- Job: one of a pair of lugs that hold the pivot pin of a swinging wheel beam under a welded steel robot frame.
- Datum: the pin's axis, level, square to the lug.
- Pin: 20 mm, must not turn. An M5 screw through its head enters the lug 16 mm above the axis.
- The beam with its bushes runs between the two lugs, which stand 33.5 mm apart.
- Frame faces to join: a cross plate 22 mm ahead of the axis and another 63 mm behind it, both from 25 mm above the axis upwards; a level plate 112.5 mm above.
- Load: about 2 kN on the worse lug at rest, because the wheel stands outside the beam. Allow double for bumps.
- The two pin holes of a pair must line up in the finished frame.
- Indoors, dry. 400 a year.

The lug joins a welded frame, so it is S235 plate, laser-cut and welded to all three frame faces. At 8 mm thick, the doubled load of 4 kN presses on the pin hole with 4,000 / (20 × 8) = 25 MPa, which is low for this steel.

The foot is an 18 mm radius round the pin, which leaves 8 mm of metal round the finished hole. From there straight edges run as tangents out to the two cross plates, so the force flows into both without a notch. A 50 mm hole takes out idle metal and leaves 17.5 mm to either upright edge. The top corners are cut off by 8 mm, to clear the weld beads where the frame's plates meet.

Welding pulls plates out of line. The 20 mm hole is therefore finished afterwards, through both lugs of a pair in one pass. Cut at the full 20 mm, it would leave that pass nothing to cut: the laser cuts it at 18 mm, so that 1 mm all round is left. The pass is centred on the hole of the outer lug, which takes the pin's screw, and the inner lug takes up the error: the screw has only 0.25 mm of play to each side in the pin's head, so the M5 hole must stay 16 mm from the axis. Every lug has the M5 hole, so one piece serves all four places.

CAD program (build123d, mm):

```python
"""Pivot lug. The pin lies along z through the origin; the cross plate ahead of it is at -x, the one behind at +x, the level plate at +y."""

import math
from build123d import *

SKIN = 1.5
Z_LEDGE = 192
THIN = 3
THICK = 6
OUTRIGGER_Y = 200
LUG_T = 8
LUG_R = 18
LUG_BACK = -112
Z_LUG_KNEE = 125
Z_LUG_WEB = 100
Z_FRAME = Z_LEDGE - SKIN
Z_PAN_TOP = Z_FRAME - THIN
WHEEL_D = 150
PIVOT_Y = -175
PIN_D = 20
PIN_STOCK = 1  # left all round the pin's hole for the pass after welding
PIN_KEEPER = 16
Z_AXLE = WHEEL_D / 2
SIDES = (-1, 1)


def circle_of(pcd, angles):
    return [(pcd / 2 * math.cos(math.radians(a)), pcd / 2 * math.sin(math.radians(a))) for a in angles]


def holes(points, d):
    """Round holes in the open sketch."""
    with Locations(*points):
        Circle(d / 2, mode=Mode.SUBTRACT)


front, back, top = THICK / 2 - OUTRIGGER_Y - PIVOT_Y, LUG_BACK - PIVOT_Y, Z_PAN_TOP - Z_AXLE
knees = [(front, Z_LUG_KNEE - Z_AXLE), (back, Z_LUG_WEB - Z_AXLE)]
heel, toe = circle_of(2 * LUG_R, [math.degrees(math.atan2(y, x) - s * math.acos(LUG_R / math.hypot(x, y))) for (x, y), s in zip(knees, SIDES)])
with BuildPart() as p:
    with BuildSketch() as s:
        with BuildLine():
            Polyline(toe, knees[1], (back, top), (front, top), knees[0], heel)
            ThreePointArc(heel, (0, -LUG_R), toe)
        make_face()
        chamfer(s.vertices().group_by(Axis.Y)[-1], 8)  # room for the beads
        holes([(0, 0)], PIN_D - 2 * PIN_STOCK)  # finished to PIN_D in the welded frame
        holes([(0, PIN_KEEPER)], 5)
        holes([((front + back) / 2, top - 44)], 50)
    extrude(amount=LUG_T / 2, both=True)

result = p.part
```
